This housing closes a servo motor's rear and carries its brake, rear bearing and encoder. Datum: seam plane and motor axis, z rearward, y to the cables.

- Front: enters a 74 H7 bore with a 72 x 1 O-ring. M4 threads at (20.5, 34.8), repeated every 90°; 2.5 dowel at (15.3, -36.8).
- Plugs, x -9.4 to 9, reach z -3.5 at +y.
- Brake: 68 across, rear face z 27.5, M3 threads on 57 at 0°, 120°, 235°; 6.4 N m.
- Bearing 32 x 9 from z 28 slides, 114 N; wave washer 1.6 behind. A 14 mm encoder hub turns through the middle.
- Encoder, z 39: case bore 37.15 x 2, a 65 x 1.5 O-ring in the case sealing on this face, and 2 mm reliefs in the case over the tie bolts' heads; M3 posts on 53 at 30°, 150°, 270°; 2.5 dowels at 210°, 330°; M3 at ±(-20.5, 34.8), ±(34.7, 21.5).
- Outline: 78.8 across flats, corners notched to 24.9 from both centre planes.
- IP65; 20,000 a year.

At 20,000 a year the fluted outline and many pockets call for die-cast A380, with 0.5° draft outside.

Spigot, brake pilot and bearing bore all open toward the seam, so one chucking can turn them on one axis. The spigot is 73.95 mm across; its wall is 2 mm, and 1.25 mm under the O-ring groove, which squeezes the 1 mm cord to 0.75. A notch 22 mm wide lets the plugs pass ahead of the ring.

The bearing bore is 32.02 mm so the ring can slide. Behind it a lip with a 25 mm hole backs the wave washer.

The end wall is 11.5 mm deep, but pockets from both sides leave a 1.9 mm web. Ribs 6.5 mm wide stand where screws and dowels need metal. The brake's screws go in from the rear, with their heads sunk 5.5 mm and 6 mm of wall under them.

CAD program (CadQuery, mm):

```python
"""Rear housing, built from the seam at z = 0.

SEAM_Z, REAR_Z, REAR_BEARING_Z, WAVE_Z and the z of fluted() count from the motor's mounting face, 70 ahead of the seam.
"""

import math
import cadquery as cq

LEAD_IN = 0.5
CAST_R = 0.6  # in the floors of cast pockets
FRAME = 80
FLUTE_AT = 25.5  # from the middle of a flat to the wall of the corner flute
FLUTE_R = 7.5
FLUTE_EDGE_R = 3
DRAFT = 0.5  # of the outside, all the way from the flange to the lid
SEAM_Z = 70
REAR_Z = 109
TIE_AT, TIE_HOLE = (20.5, 34.8), 4.5  # one of four tie bolts
SHORT_SCREW_AT = (-20.5, 34.8)  # one of two, through the ears of the encoder case
LONG_SCREW_AT = (34.7, 21.5)  # one of two, through its whole height
PIN_DRAFT = 1.5
DOWEL_TIGHT = 0.015  # m6 in a reamed hole
SEAM_DOWEL_AT = (15.3, -36.8)
REAR_BEARING = (15, 32, 9)  # 6002
REAR_BEARING_Z = 98
REAR_L = REAR_Z - SEAM_Z
TIE_POCKET, TIE_POCKET_AT, TIE_POCKET_R = 3.5, (15.5, 30), 3  # depth, inner corner
SPIGOT_D, SPIGOT_L = 73.95, 5.3  # 74 f7 in H7
SPIGOT_GROOVE = (72.5, -2.45, 1.35)  # floor, from, width
SPIGOT_NOTCH = (22, -3)  # the plugs pass here, ahead of the O-ring: width, floor
SEAM_DOWEL_HOLE = (2.55, 4)  # diameter, depth
BRAKE_ROOM_D, BRAKE_SEAT = 70, 27.5
BRAKE_PILOT = (68.15, 4)  # diameter, depth
REAR_BOSS_D, REAR_BOSS_H = 37, 1.5  # the encoder case's pilot
REAR_LIP_HOLE = 25
REAR_POCKET = (38.8, 63, 5.2)  # inner and outer diameter, depth
INNER_POCKET = (40, 66.6, 4.4)  # under the brake
SEAM_PIN = (5.6, 26.5)  # cored holes in the lobes without a tie bolt: diameter, depth
RIM_PIN, RIM_PINS_AT = (3, 8), ((-14, 35), (10.5, 35.8))  # cored holes in each side of the end wall's rim, under the case: diameter, depth
REAR_RIBS = (6.5, 3)  # where a screw or dowel stands, and between
SPOT_FACE = (6, 5.5)  # under the heads of the brake's screws: diameter, depth from the rear face
CASE_TAP_DEPTH = 8
WAVE_H = 1.6
MOUNT_CIRCLE = 57
MOUNT_ANGLES = (0, 120, 235)  # uneven, so that the brake fits one way only
M3_CLEAR = 3.4
POST_CIRCLE = 53
POST_ANGLES = (30, 150, 270)
BOARD_DOWEL, BOARD_DOWEL_IN, BOARD_DOWEL_ANGLES = (2.5, 14), 4, (210, 330)  # diameter and length; depth in the housing


def polar(radius, angle):
    return radius * math.cos(math.radians(angle)), radius * math.sin(math.radians(angle))


def turned(point, angle):
    (x, y), (c, s) = point, polar(1, angle)
    return x * c - y * s, x * s + y * c


def around(point, count):
    return [turned(point, 360 / count * k) for k in range(count)]


def on_circle(diameter, angles):
    return [polar(diameter / 2, angle) for angle in angles]


def slope(height, degrees):
    return height * math.tan(math.radians(degrees))


def toward(start, end, distance):
    """The point at a distance from start on the way to end."""
    part = distance / math.dist(start, end)
    return start[0] + (end[0] - start[0]) * part, start[1] + (end[1] - start[1]) * part


def rounded(corners, z):
    """A flat outline at z through square corners (x, y, radius)."""
    arcs = []
    for k, (x, y, radius) in enumerate(corners):
        before, after = corners[k - 1], corners[(k + 1) % len(corners)]
        arcs.append((toward((x, y), before[:2], radius), toward((x, y), after[:2], radius)))
    outline = cq.Workplane("XY", origin=(0, 0, z)).moveTo(*arcs[-1][1])
    for (x, y, radius), (start, end) in zip(corners, arcs):
        outline = outline.lineTo(*start)
        if radius:
            outline = outline.tangentArcPoint(end, relative=False)
    return outline.close().val()


def drafted(near, far, radius=0):
    """The body between two outlines, its far edge rounded."""
    body = cq.Workplane(obj=cq.Solid.makeLoft([near, far], True))
    if radius:
        end = ">Z" if far.Center().z > near.Center().z else "<Z"
        body = body.faces(end).edges().fillet(radius)
    return body


def lathed(points):
    """The half section through points (diameter, z), revolved."""
    return cq.Workplane("XZ").polyline([(d / 2, z) for d, z in points]).close().revolve(360, (0, 0), (0, 1))


def cored(points):
    """The half section between the axis and a line through points (diameter, z), revolved."""
    return lathed([(0, points[0][1]), *points, (0, points[-1][1])])


def fluted(z):
    """The motor's outline at z."""
    less = slope(z, DRAFT)
    half, flute = FRAME / 2 - less, FLUTE_AT - less
    corner = [(half, flute, FLUTE_EDGE_R - less), (flute, flute, FLUTE_R + less), (flute, half, FLUTE_EDGE_R - less)]
    return rounded([(*turned((x, y), 90 * k), r) for k in range(4) for x, y, r in corner], z - SEAM_Z)


def corner_pocket(at, radius, angle, z, less=0):
    """The outline at z of a pocket that opens outward from its inner corner, its walls moved in by less."""
    x, y = at
    corners = [(x + less, y + less, radius - less), (x + 20, y + less, 0), (x + 20, y + 20, 0), (x + less, y + 20, 0)]
    return rounded([(*turned((u, v), angle), r) for u, v, r in corners], z)


def ribbed_pockets(inner, outer, ribs, z, less=0):
    """The outlines at z of the rooms that ribs (width, angle) leave of a ring, their walls moved in by less."""
    r = 2 - less
    sides = sorted((angle, width / 2 + less) for width, angle in ribs)
    sides.append((sides[0][0] + 360, sides[0][1]))
    pockets = []
    for (a, half_a), (b, half_b) in zip(sides, sides[1:]):
        ends = []
        for radius, way in ((outer / 2 - less, -1), (inner / 2 + less, 1)):
            reach = radius + way * r  # to the centres of the corners
            start = a + math.degrees(math.asin((half_a + r) / reach))
            end = b - math.degrees(math.asin((half_b + r) / reach))
            arc = [polar(radius, angle) for angle in (start, (start + end) / 2, end)]
            on_a = turned((math.sqrt(reach**2 - (half_a + r) ** 2), half_a), a)
            on_b = turned((math.sqrt(reach**2 - (half_b + r) ** 2), -half_b), b)
            ends.append((arc, on_a, on_b))
        (far, far_a, far_b), (near, near_a, near_b) = ends
        pockets.append(
            cq.Workplane("XY", origin=(0, 0, z))
            .moveTo(*far[0])
            .threePointArc(far[1], far[2])
            .tangentArcPoint(far_b, relative=False)
            .lineTo(*near_b)
            .tangentArcPoint(near[2], relative=False)
            .threePointArc(near[1], near[0])
            .tangentArcPoint(near_a, relative=False)
            .lineTo(*far_a)
            .tangentArcPoint(far[0], relative=False)
            .close()
            .val()
        )
    return pockets


TIES = around(TIE_AT, 4)
LOBES = TIES + [(y, x) for x, y in TIES]
SHORT_SCREWS = around(SHORT_SCREW_AT, 2)
LONG_SCREWS = around(LONG_SCREW_AT, 2)
POSTS = on_circle(POST_CIRCLE, POST_ANGLES)
BOARD_DOWELS = on_circle(POST_CIRCLE, BOARD_DOWEL_ANGLES)
MOUNTS = on_circle(MOUNT_CIRCLE, MOUNT_ANGLES)
WAVE_Z = REAR_BEARING_Z + REAR_BEARING[2]


def core_pins(places, d, z_from, z_to):
    """Tapered holes that take the heavy metal out of the lobes."""
    length = abs(z_to - z_from)
    pin = cq.Solid.makeCone(d / 2, d / 2 - slope(length, PIN_DRAFT), length, cq.Vector(0, 0, 0), cq.Vector(0, 0, math.copysign(1, z_to - z_from)))
    return cq.Workplane("XY", origin=(0, 0, z_from)).pushPoints(places).eachpoint(lambda loc: pin.moved(loc), True)


INNER_RIB_PLAN = [(width, angle + turn) for width, turn in zip(REAR_RIBS, (0, 60)) for angle in MOUNT_ANGLES]
REAR_RIB_PLAN = [(REAR_RIBS[0], angle) for angle in POST_ANGLES + BOARD_DOWEL_ANGLES] + [(REAR_RIBS[1], 90)]


def rear_housing_form():
    """The outside as it is cast: the fluted body, with pockets for the tie bolts' heads and a ribbed end wall."""
    form = drafted(fluted(SEAM_Z), fluted(REAR_Z))
    for angle in range(0, 360, 90):
        mouth = corner_pocket(TIE_POCKET_AT, TIE_POCKET_R, angle, REAR_L)
        bottom = corner_pocket(TIE_POCKET_AT, TIE_POCKET_R, angle, REAR_L - TIE_POCKET, slope(TIE_POCKET, 3))
        form = form.cut(drafted(mouth, bottom, 0.5))
    inner, outer, depth = REAR_POCKET
    mouths = ribbed_pockets(inner, outer, REAR_RIB_PLAN, REAR_L)
    bottoms = ribbed_pockets(inner, outer, REAR_RIB_PLAN, REAR_L - depth, slope(depth, 4))
    for mouth, bottom in zip(mouths, bottoms):
        form = form.cut(drafted(mouth, bottom, CAST_R))
    return form.cut(core_pins([xy for pin in RIM_PINS_AT for xy in around(pin, 4)], RIM_PIN[0], REAR_L + 1, REAR_L - RIM_PIN[1]))


def rear_housing_cores():
    """What the die forms from the seam's side and no tool cuts: pockets under the brake and holes in four lobes."""
    inner, outer, depth = INNER_POCKET
    mouths = ribbed_pockets(inner, outer, INNER_RIB_PLAN, BRAKE_SEAT - 1)
    bottoms = ribbed_pockets(inner, outer, INNER_RIB_PLAN, BRAKE_SEAT + depth, slope(depth + 1, 4))
    pockets = [drafted(mouth, bottom, CAST_R) for mouth, bottom in zip(mouths, bottoms)]
    return [*pockets, core_pins(LOBES[4:], SEAM_PIN[0], -1, SEAM_PIN[1])]


def rear_housing_bore():
    """(diameter, z) from the spigot's mouth through the brake's room and the bearing's seat."""
    c, bore, lip = LEAD_IN, REAR_BEARING[1] + 0.02, WAVE_Z + WAVE_H - SEAM_Z  # the bearing slides in it
    pilot, step = BRAKE_PILOT[0], BRAKE_SEAT - BRAKE_PILOT[1]
    return [(BRAKE_ROOM_D + 0.6, -SPIGOT_L), (BRAKE_ROOM_D, 0.3 - SPIGOT_L), (BRAKE_ROOM_D, step - 1), (pilot, step), (pilot, BRAKE_SEAT),
            (bore + 2 * c, BRAKE_SEAT), (bore, BRAKE_SEAT + c), (bore, lip), (REAR_LIP_HOLE, lip), (REAR_LIP_HOLE, REAR_L + REAR_BOSS_H)]


c, tail = LEAD_IN, REAR_L + REAR_BOSS_H
floor, groove, wide = SPIGOT_GROOVE
housing = rear_housing_form()
for core in rear_housing_cores():
    housing = housing.cut(core)

spigot = lathed([(0, -SPIGOT_L), (SPIGOT_D - 0.6, -SPIGOT_L), (SPIGOT_D, 0.3 - SPIGOT_L), (SPIGOT_D, groove), (floor, groove), (floor, groove + wide),
                 (SPIGOT_D, groove + wide), (SPIGOT_D, 0), (0, 0)])
boss = lathed([(0, REAR_L), (REAR_BOSS_D, REAR_L), (REAR_BOSS_D, tail - c), (REAR_BOSS_D - 2 * c, tail), (0, tail)])
housing = housing.union(spigot).union(boss).cut(cored(rear_housing_bore()))

tie_holes = cq.Workplane("XY").pushPoints(TIES).circle(TIE_HOLE / 2).extrude(REAR_L)
notch = (
    cq.Workplane("XY")
    .box(SPIGOT_NOTCH[0], SPIGOT_NOTCH[0], SPIGOT_L, centered=(True, True, False))
    .translate((0, SPIGOT_D / 2, SPIGOT_NOTCH[1] - SPIGOT_L))
)
seam_dowel_hole = cq.Workplane("XY").pushPoints([SEAM_DOWEL_AT]).circle(SEAM_DOWEL_HOLE[0] / 2).extrude(SEAM_DOWEL_HOLE[1])
housing = housing.cut(tie_holes).cut(notch).cut(seam_dowel_hole)

rear = cq.Workplane("XY", origin=(0, 0, REAR_L))
housing = housing.copyWorkplane(rear).pushPoints(MOUNTS).cboreHole(M3_CLEAR, SPOT_FACE[0], SPOT_FACE[1], REAR_L - BRAKE_SEAT)
housing = housing.copyWorkplane(rear).pushPoints(POSTS).hole(3, REAR_L - BRAKE_SEAT)  # M3
housing = housing.copyWorkplane(rear).pushPoints(BOARD_DOWELS).hole(BOARD_DOWEL[0] - DOWEL_TIGHT, BOARD_DOWEL_IN + 0.5)
housing = housing.copyWorkplane(rear).pushPoints(SHORT_SCREWS + LONG_SCREWS).hole(3, CASE_TAP_DEPTH)  # M3

result = housing
```
